- Water tank of a toy's mist unit, holding at least 8 ml; it also carries the atomiser and its board.
- Datum, mm: midway between two support posts; x forward, y left, z up. The posts' tops are at z 0, y ±18, for 2.6 mm screws.
- A lid is welded on at z 20.
- The mist leaves rearward along z 7. The nozzle's flange bears at x -17.95, with screws at y ±15.8.
- A gasket, 20 across, with a 16 mm disc inside, is squeezed to 3.95 against the nozzle.
- A wick, 8 x 20, touches the disc at x -16.45. A 7 mm spring, 8 long when compressed, pushes it from in front with half a newton.
- The disc's two leads leave its edge sideways.
- Circuit board, underside z 7, holes at (26, ±12.5).
- Tap water, room temperature. At most one slide in a mould.
- 100,000 a year.

Two directions matter: the tank must open upward for its lid and rearward for the atomiser. It is an ABS moulding whose main pull is vertical. The single slide forms the gasket's seat, the nozzle's bosses and the wick's port together, so they stay in line.

- The inside is 24.8 x 23.8 mm at the mouth and 18.4 mm deep: 10.7 ml gross with its draft, about 10 ml after ribs and lid. Walls are 1.6 mm at the rim and thicken to about 2 mm at the floor.
- The wick lies in a channel between two ribs, on a third rib under it. A block at the front end backs the spring.
- The port is 8.5 mm across, so the 8 mm wick slides freely and the spring can hold it on the disc.
- A ring round the gasket keeps it central, with a notch for the disc's leads.
- The rim has a groove 0.7 mm wide and 0.2 mm deep, into which a ridge on the lid melts.
- Tabs on the floor reach the support posts, and a shelf at the front carries the board's bosses.

The part in FreeCAD (millimetres):

```python
"""Tank. The wick lies in a channel on the floor and passes through the rear wall, which carries the disc's seat.
The origin is the whole toy's: the brief's datum lies at (-74, 0, 60) here."""

import math
import FreeCAD as App
import Part
from FreeCAD import Vector

WALL, DRAFT = 1.8, 1
SIDES = (1, -1)
BIG_L = 8
BIG_PILOT = 2.15
BIG_CLEAR = 2.9
BIG_BOSS = 5.4
SMALL_L = 6
SMALL_PILOT = 1.9
SMALL_BOSS = 4.8
TIP_ROOM = 0.7
FILLER_X = -74
THIN_BOARD_T = 1.2
MIST_AT = (-48, 0, 67)
MIST_SCREW_Y = 12.5
JET_Z, TANK_X, TANK_Y, TANK_Z, TANK_T, TANK_EAR_Y = 67, (-88, -60), 13.5, (60, 80), 1.6, 18  # holds about 10 ml
WELD_W, WELD_DEPTH = 0.7, 0.2  # a ridge on the lid melts into a groove in the tank's rim
DISC_T = 0.7
GASKET_D = 20
GASKET_T = 3.2
GASKET_LIP = 0.8
GASKET_SQUEEZE = 0.75  # 19 % of back and lip together
DISC_X = TANK_X[0] - GASKET_T + GASKET_SQUEEZE  # the wick bears here
SEAT_X = DISC_X - DISC_T - GASKET_LIP  # the nozzle bears here
DISC_LEAD = 140  # where the disc's two leads leave its seat
WICK_D = 8
WICK_L = 20
SPRING_L = 8
NOZZLE_T = 1.6
NOZZLE_SCREW_Y = 15.8


def tan(degrees):
    return math.tan(math.radians(degrees))


def outline(points):
    """A polygon as a face."""
    return Part.Face(Part.makePolygon(points + points[:1]))


def rect(x0, x1, y0, y1, r, z):
    """A rectangle as a wire at height z, with corners of radius r."""
    if not r:
        return Part.makePolygon([Vector(x0, y0, z), Vector(x1, y0, z), Vector(x1, y1, z), Vector(x0, y1, z), Vector(x0, y0, z)])
    corners = [(x1 - r, y0 + r, 270), (x1 - r, y1 - r, 0), (x0 + r, y1 - r, 90), (x0 + r, y0 + r, 180)]
    arcs = [Part.makeCircle(r, Vector(x, y, z), Vector(0, 0, 1), a, a + 90) for x, y, a in corners]
    edges = []
    for arc, following in zip(arcs, arcs[1:] + arcs[:1]):
        edges += [arc, Part.makeLine(arc.Vertexes[-1].Point, following.Vertexes[0].Point)]
    return Part.Wire(edges)


def prism(sides, z0, z1, draft=DRAFT):
    """The rectangle (x0, x1, y0, y1, r) at z0, drawn up or down to z1 and narrowing on its way."""
    x0, x1, y0, y1, r = sides
    d = abs(z1 - z0) * tan(draft)
    end = rect(x0 + d, x1 - d, y0 + d, y1 - d, r - d if r else 0, z1)
    return Part.makeLoft([rect(x0, x1, y0, y1, r, z0), end], True, True)


def post(x, y, z0, z1, d, draft=0.6):
    """A round boss or core pin, d across at z0 and narrowing toward z1."""
    h, at, way = abs(z1 - z0), Vector(x, y, z0), Vector(0, 0, 1 if z1 > z0 else -1)
    return Part.makeCone(d / 2, d / 2 - h * tan(draft), h, at, way) if draft else Part.makeCylinder(d / 2, h, at, way)


def boss(x, y, tip, root, d):
    """A boss that is d across at its free end and thickens toward its root."""
    return post(x, y, tip, root, d, -0.6)


def across(points, y0, y1):
    """A side view (x, z), drawn from y0 to y1."""
    return outline([Vector(x, y0, z) for x, z in points]).extrude(Vector(0, y1 - y0, 0))


def along(points, x0, x1):
    """A front view (y, z), drawn from x0 to x1."""
    return outline([Vector(x0, y, z) for y, z in points]).extrude(Vector(x1 - x0, 0, 0))


def turned(points):
    """A profile (r, z), revolved about z."""
    return outline([Vector(x, 0, z) for x, z in points]).revolve(Vector(0, 0, 0), Vector(0, 0, 1), 360)


def pilot(x, y, face, way, through, small=False):
    """The cored hole for a screw that has passed through so much before it meets this face."""
    length, d = (SMALL_L, SMALL_PILOT) if small else (BIG_L, BIG_PILOT)
    return post(x, y, face - way, face + way * (length - through + TIP_ROOM), d)


def at_jet(x):
    """On the mist's axis at x, with z pointing rearward and x to the left."""
    turn = App.Rotation(Vector(0, 1, 0), Vector(0, 0, -1), Vector(-1, 0, 0), "ZXY")
    return App.Placement(Vector(x, 0, JET_Z), turn)


def tank_mouth(grow=0):
    return (TANK_X[0] + TANK_T - grow, TANK_X[1] - TANK_T + grow, TANK_T - TANK_Y - grow, TANK_Y - TANK_T + grow, 1.5 + grow)


def weld_seam(width, depth, draft=10):
    """A ring on the middle of the tank's rim, so wide at the rim and so deep."""
    top = TANK_Z[1]
    outside, inside = tank_mouth((TANK_T + width) / 2), tank_mouth((TANK_T - width) / 2)
    return prism(outside, top, top - depth, draft).cut(prism(inside, top, top - depth, -draft))


(rear, front), (low, top), deep, r = TANK_X, TANK_Z, TANK_X[0] - SEAT_X, GASKET_D / 2
seat = DISC_X + WICK_L + SPRING_L

tank = prism((rear + 0.5, front + 0.3, -TANK_Y - 0.3, TANK_Y + 0.3, 3.3), low, top, 0.85)
wide, chin = NOZZLE_SCREW_Y + 3.3, JET_Z - r - 2
shield = along([(wide - 0.3, top), (0.3 - wide, top), (-wide, low), (-6, chin), (6, chin), (wide, low)], rear, rear + 5)
shield = shield.common(across([(rear, top), (rear + 3.3, top), (rear + 3.6, low), (rear + 1.8, low),
                               (rear + 1.6, chin), (rear, chin)], -30, 30))
tank = tank.multiFuse([
    shield,
    prism((FILLER_X - 4, FILLER_X + 4, -TANK_EAR_Y - 3.5, TANK_EAR_Y + 3.5, 3), low + WALL, low, 0),
    prism((front - 4, MIST_AT[0] + 4, -MIST_SCREW_Y - 3.5, MIST_SCREW_Y + 3.5, 3), low + WALL, low, 0),
]).removeSplitter()
tank = tank.cut(prism(tank_mouth(), top, low + TANK_T, 0.6)).cut(weld_seam(WELD_W, WELD_DEPTH))

solids, holes = [], []
for s in SIDES:
    y = s * (WICK_D / 2 + 0.8)
    solids.append(prism((rear + 7, front - 1, y - 0.7, y + 0.7, 0), low + 1, JET_Z + 2, 0.6))
    solids.append(boss(MIST_AT[0], s * MIST_SCREW_Y, MIST_AT[2], low + 1, SMALL_BOSS))
    holes.append(pilot(MIST_AT[0], s * MIST_SCREW_Y, MIST_AT[2], -1, THIN_BOARD_T, True))
    holes.append(post(FILLER_X, s * TANK_EAR_Y, low - 1, low + 3, BIG_CLEAR, 0))
solids.append(prism((rear + 7, front - 1, -0.6, 0.6, 0), low + 1, JET_Z - WICK_D / 2 - 0.05, 0))
solids.append(prism((seat - 0.05, front - 1, -WICK_D / 2 - 0.5, WICK_D / 2 + 0.5, 0), low + 1, JET_Z + WICK_D / 2, 0.6))

jet = at_jet(rear).toMatrix()
rear_solids = [turned([(r + 0.3, -0.2), (r + 1.7, -0.2), (r + 1.6, deep), (r + 0.4, deep)])]
rear_solids += [boss(s * NOZZLE_SCREW_Y, 0, deep, -0.2, BIG_BOSS) for s in SIDES]
rear_holes = [pilot(s * NOZZLE_SCREW_Y, 0, deep, -1, NOZZLE_T + THIN_BOARD_T) for s in SIDES]
rear_holes.append(post(0, 0, 1, -3, WICK_D + 0.5))
rear_holes.append(prism((-1.6, 1.6, r - 1, r + 3, 0), deep + 1, deep - 2).rotated(Vector(0, 0, 0), Vector(0, 0, 1), -DISC_LEAD))
solids += [shape.transformed(jet) for shape in rear_solids]
holes += [shape.transformed(jet) for shape in rear_holes]

tank = tank.multiFuse(solids).removeSplitter()
for hole in holes:
    tank = tank.cut(hole)

result = tank.removeSplitter()
Part.show(result)
```
